First gear on a small wheel motor in a battery toy. Distances are from the motor's front face.

- Shaft: 1 mm diameter, knurled, ends at 4.0 mm. A bearing boss stands 0.7 mm high round it.
- Mating gear: acetal, 35 teeth, module 0.5, 20 degrees, profile shift -0.3. Its axis is 11.0 mm away, and its teeth lie from 1.2 to 3.7 mm.
- A housing wall stands at 4.2 mm.
- Speed up to 11,000 rpm; stall torque up to 1.8 mN m, in both directions.
- It must stay on the shaft without glue or a key, and run quietly with a little grease.
- 200,000 a year, for two in each toy.

The centre distance settles the teeth: 2 x 11 / 0.5 - 35 = 9. With so few, the profile shift of +0.3 thickens their roots, and it balances the mating gear's -0.3, so the centres stay at 11.0 mm.

Tooth load is small, 1.8 / 2.25 = 0.8 N, so a moulded plastic gear is enough. I choose PA6 because the mate is acetal, and unlike plastics rub with less wear and noise than a pair of the same kind.

The bore is 0.99 mm, a light press on the knurled shaft, with 1.3 mm of material between it and the tooth roots. A 0.3 mm chamfer at the motor's end starts the shaft straight. At 3.1 mm wide and flush with the shaft's end, the pinion overlaps the mating teeth by 0.3 mm on each side and clears both boss and wall.

The part in CadQuery (millimetres):

```python
"""Motor pinion. Its end toward the motor lies at z = 0, which is 0.9 in front of the motor's face."""

from math import acos, cos, degrees, pi, radians, sin, tan
import cadquery as cq

PRESS = 0.02  # usual interference on the diameter for knurled shafts; this thin one takes half
LEAD_IN = 0.3  # the chamfer on a bore that a shaft is pressed into
MODULE, PRESSURE, BACKLASH, SHIFT, ADDENDUM = 0.5, 20, 0.04, 0.3, 0.9
PINION_Z = 9
N20_SHAFT_D = 1
MOTOR_PINION_W = 3.1


def polar(centre, radius, angle):
    return centre[0] + radius * cos(radians(angle)), centre[1] + radius * sin(radians(angle))


def gear_outline(teeth, shift):
    """Involute teeth, one of them on +x."""
    pitch = MODULE * teeth / 2
    base, tip, root = pitch * cos(radians(PRESSURE)), pitch + MODULE * (ADDENDUM + shift), pitch - MODULE * (1.25 - shift)
    thick = MODULE * (pi / 2 + 2 * shift * tan(radians(PRESSURE))) - BACKLASH
    low = max(base, root)
    middle = low + 0.4 * (tip - low)

    def half(r):
        slope = acos(min(base / r, 1))
        return degrees(thick / (2 * pitch) + tan(radians(PRESSURE)) - radians(PRESSURE) - tan(slope) + slope)

    def point(r, k, hand):
        return polar((0, 0), r, 360 * k / teeth + hand * half(r))

    outline = cq.Workplane("XY").moveTo(*point(root, 0, -1))
    for k in range(teeth):
        if low > root:
            outline = outline.lineTo(*point(low, k, -1))
        outline = (
            outline.threePointArc(point(middle, k, -1), point(tip, k, -1))
            .lineTo(*point(tip, k, 1))
            .threePointArc(point(middle, k, 1), point(low, k, 1))
        )
        if low > root:
            outline = outline.lineTo(*point(root, k, 1))
        outline = outline.lineTo(*point(root, k + 1, -1))
    return outline.close()


def make_motor_pinion():  # pressed on until it is flush with the shaft's end
    bore = N20_SHAFT_D - PRESS / 2
    return (
        gear_outline(PINION_Z, SHIFT)
        .extrude(MOTOR_PINION_W)
        .faces("<Z")
        .workplane(origin=(0, 0, 0))
        .cskHole(bore, bore + 2 * LEAD_IN, 90)
    )


result = make_motor_pinion()
```
